Close one end of an outdoor instrument housing, and carry its tilt shaft and worm drive. Datum: tilt axis on the housing's face; x right, y up, seen from outside.

- Housing: gabled, 154 wide, y −108 to 78. M4 threads at (±66, −101), (±66, 28); 4 mm dowels at (±40, −102), 5 proud. Edge gasket 3 wide, squeezed to 1.
- Bearing 25 × 47 × 12, starting 7 inside the face. While the shaft is pressed in from inside, a 32 mm tube from outside must back the inner ring. Seal 25 × 40 × 5.
- Drive blocks inside: M4 at (−25, −36), (−25, −50), (38.5, −30), (29.5, −50); 4 mm dowels at (−25, −43), (29.5, −30), (38.5, −50).
- An arm swings 16 outside the face. A 4 × 20 pin at (−10.5, 33.4), its tip at 21, stops it with 286 N.

50 a year.

Bearing, drive blocks and stop pin all need true positions in one piece, so the cover is milled from 6061 plate and painted. It is 12 mm thick, which leaves 4 mm to the arm.

A 56 mm boss reaches 7 mm inward to hold the whole bearing. Behind the bearing a 36 mm bore lets the 32 mm tube through to the inner ring. The seal's seat therefore opens outward, and the seal goes in after the shaft.

A 1 mm step, set in by 3 mm round the edge, gives the gasket its room and stops its squeeze. A U-shaped pocket 8 mm deep lightens the sides and bottom to a 4 mm wall, but the area under the drive blocks stays solid. The M4 heads are sunk 5 mm, leaving 7 mm to clamp. The stop pin sits in 11 mm of metal with 9 mm standing out.

CAD program (FreeCAD, mm):

```python
"""Drive cover. The seal's seat opens outward, behind the arm: through it an anvil backs the bearing's inner ring while the shaft is pressed in."""

import math
import FreeCAD as App
import Part
from FreeCAD import Vector

SEAT = 0.02
PRESS = 0.02
SLIP = 0.02
LONG_DOWEL = (4, 20)
THIN_GAP = 1
FIXED_W = 12
GEAR_Z = 55
TILT_Z = 148
TILT_RANGE = (-30, 65)
TILT_STOP_R = 35
GABLE = [(77, 40), (77, 174), (50, 211), (20, 226)]
COVER_T = 12
COVER_R = 3
COVER_REBATE = 3
FLOOR_Z = 54
FLOOR_PAD = 88
PAN_SPINDLE_Z = 6
COVER_SCREWS, COVER_DOWELS = [(x, z) for x in (-66, 66) for z in (47, 176)], [(-40, 46), (40, 46)]
TILT_SEAL, SEAL_SEAT, ANVIL_WAY = (25, 40, 5), 5.5, 36  # the seat's depth; the drive cover's bore behind its bearing passes a tube of 26 x 32
COVER_BORES, COVER_POCKET, COVER_GRIP = (47 - SEAT, TILT_SEAL[1] - SEAT, 27), (64, -90), 7  # 6005, seal, shaft
WORM_M = 1
WORM_TEETH = 64
WORM_D = 16
WORM_HELIX = 3.6
WORM_LEAD = math.pi * WORM_M / math.cos(math.radians(WORM_HELIX))
WORM_REACH = (WORM_TEETH * WORM_LEAD / math.pi + WORM_D) / 2
WORM_BEARINGS = (20, 42)
SLEEVE_L = WORM_BEARINGS[1] + 5 - WORM_BEARINGS[0]
SLEEVE_FLANGE = (42, 4)
HOLDER_T = 18
HOLDER_SCREWS = [(10, 13.5), (-10, 4.5)]
HOLDER_DOWELS = [(10, 4.5), (-10, 13.5)]
HOLDER_X = WORM_BEARINGS[0] + SLEEVE_L - SLEEVE_FLANGE[1] - HOLDER_T
BLOCK_X = 20
BLOCK_T = 10
BLOCK_SCREWS = (4, -10)
BLOCK_DOWEL = -3
BOSS_H = GEAR_Z + PAN_SPINDLE_Z - FLOOR_Z
CLEARANCE = {3: 3.4, 4: 4.5, 5: 5.5, 6: 6.6, 8: 9}
COUNTERBORE = {3: 6, 4: 7.5, 5: 9.5, 6: 11, 8: 14}


def polar(r, degrees):
    return r * math.cos(math.radians(degrees)), r * math.sin(math.radians(degrees))


def sites(out, points):
    """Places on a face, each with the face's outward normal."""
    return [(Vector(*p), Vector(*out)) for p in points]


def top(z, points=((0, 0),)):
    return sites((0, 0, 1), [(x, y, z) for x, y in points])


def bottom(z, points=((0, 0),)):
    return sites((0, 0, -1), [(x, y, z) for x, y in points])


def drill(at, d, depth, blind=False):
    tools = [Part.makeCylinder(d / 2, depth, p, out * -1) for p, out in at]
    if blind:
        tip = d / 2 / math.tan(math.radians(59))
        tools += [Part.makeCone(d / 2, 0, tip, p - out * depth, out * -1) for p, out in at]
    return tools


def counterbore(at, size, depth, sunk):
    return drill(at, CLEARANCE[size], depth) + drill(at, COUNTERBORE[size], sunk)


def seat(at, d, depth, lead=0.4):
    """A flat-bottomed bore with a lead-in."""
    return drill(at, d, depth) + [Part.makeCone(d / 2 + lead, d / 2, lead, p, out * -1) for p, out in at]


def dowel_hole(at, d, depth):
    """Reamed and blind."""
    return drill(at, d, depth) + drill(at, round(d - 0.2, 1), depth + 1.5, blind=True)


def cut_all(shape, tools):
    for tool in tools:
        shape = shape.cut(tool)
    return shape.removeSplitter()


def rounded(points, radii):
    """A polygon with a radius for each corner."""
    points = [Vector(*p) for p in points]
    corners = []
    for i, (p, r) in enumerate(zip(points, radii)):
        a = (points[i - 1] - p).normalize()
        b = (points[(i + 1) % len(points)] - p).normalize()
        half = math.acos(a.dot(b)) / 2
        run = r / math.tan(half)
        middle = p + (a + b).normalize() * (r / math.sin(half) - r)
        corners.append((p + a * run, middle, p + b * run))
    edges = []
    for i, (start, middle, end) in enumerate(corners):
        edges.append(Part.Arc(start, middle, end).toShape())
        edges.append(Part.LineSegment(end, corners[(i + 1) % len(corners)][0]).toShape())
    return Part.Face(Part.Wire(edges))


def beside(line, distance):
    """The polyline that runs a distance to the left of another."""
    ways = [(Vector(*b) - Vector(*a)).normalize() for a, b in zip(line, line[1:])]
    lefts = [Vector(-w.y, w.x, 0) for w in (ways[0], *ways, ways[-1])]
    moved = [Vector(*p) + (a + b) * (distance / (1 + a.dot(b))) for p, a, b in zip(line, lefts, lefts[1:])]
    return [(p.x, p.y) for p in moved]


def mirrored(half):
    """A whole outline, anticlockwise, from its +x half."""
    return [*half, *[(-x, y) for x, y in half[::-1]]]


def under_blocks(motor, holder):
    """Holes in the feet of the motor's block and the worm's, seen along the wheel's axis."""
    return [(BLOCK_X + BLOCK_T / 2, y - WORM_REACH) for y in motor] + [(-HOLDER_X - x, y - WORM_REACH) for y, x in holder]


BLOCK_FEET, BLOCK_PINS = under_blocks(BLOCK_SCREWS, HOLDER_SCREWS), under_blocks([BLOCK_DOWEL], HOLDER_DOWELS)
COVER_FEET, COVER_PINS = ([(-x, y) for x, y in points] for points in (BLOCK_FEET, BLOCK_PINS))
TILT_STOP = polar(TILT_STOP_R, 90 + sum(TILT_RANGE) / 2)  # meets the ends of the arm's slot 2 degrees beyond the range


def grown(half, by):
    """The symmetric outline moved outward."""
    whole = mirrored(half)
    return beside([whole[-1], *whole, whole[0]], -by)[1:-1]


def gable(z, by=0):
    face = rounded(grown(GABLE, by), [r + by for r in (5, 12, 20, 30, 30, 20, 12, 5)])
    return face.translated(Vector(0, -TILT_Z, z))


def cover_body():
    """Origin on the tilt axis, on the face that meets the housing."""
    about_axis = lambda points: [(x, z - TILT_Z) for x, z in points]
    rebate = gable(0, -COVER_REBATE).extrude(Vector(0, 0, THIN_GAP))
    plate = gable(THIN_GAP).extrude(Vector(0, 0, COVER_T - THIN_GAP))
    plate = plate.makeFillet(COVER_R, [e for e in plate.Edges if e.CenterOfMass.z > COVER_T - 0.01])
    cover = plate.fuse(rebate).removeSplitter()
    pocket = rounded(mirrored([COVER_POCKET, (COVER_POCKET[0], 16), (FLOOR_PAD / 2, 16), (FLOOR_PAD / 2, -64)]), [7, 7, 7, 4, 4, 7, 7, 7])
    cover = cover.cut(pocket.extrude(Vector(0, 0, COVER_T - 4)))
    cover = cover.fuse(Part.makeCylinder(56 / 2, BOSS_H, Vector(0, 0, -BOSS_H))).removeSplitter()
    return cut_all(cover, [
        *seat(bottom(-BOSS_H), COVER_BORES[0], FIXED_W),
        *counterbore(top(COVER_T, about_axis(COVER_SCREWS)), 4, COVER_T, COVER_T - COVER_GRIP),
        *dowel_hole(bottom(0, about_axis(COVER_DOWELS)), 4 + SLIP, 6),
    ])


cover = cut_all(cover_body(), [
    *drill(top(COVER_T), ANVIL_WAY, COVER_T),
    *seat(top(COVER_T), COVER_BORES[1], SEAL_SEAT),
    *counterbore(top(COVER_T, COVER_FEET), 4, COVER_T, COVER_T - COVER_GRIP),
    *drill(top(COVER_T, [*COVER_PINS, TILT_STOP]), LONG_DOWEL[0] - PRESS, COVER_T),
])

result = cover
Part.show(result)
```
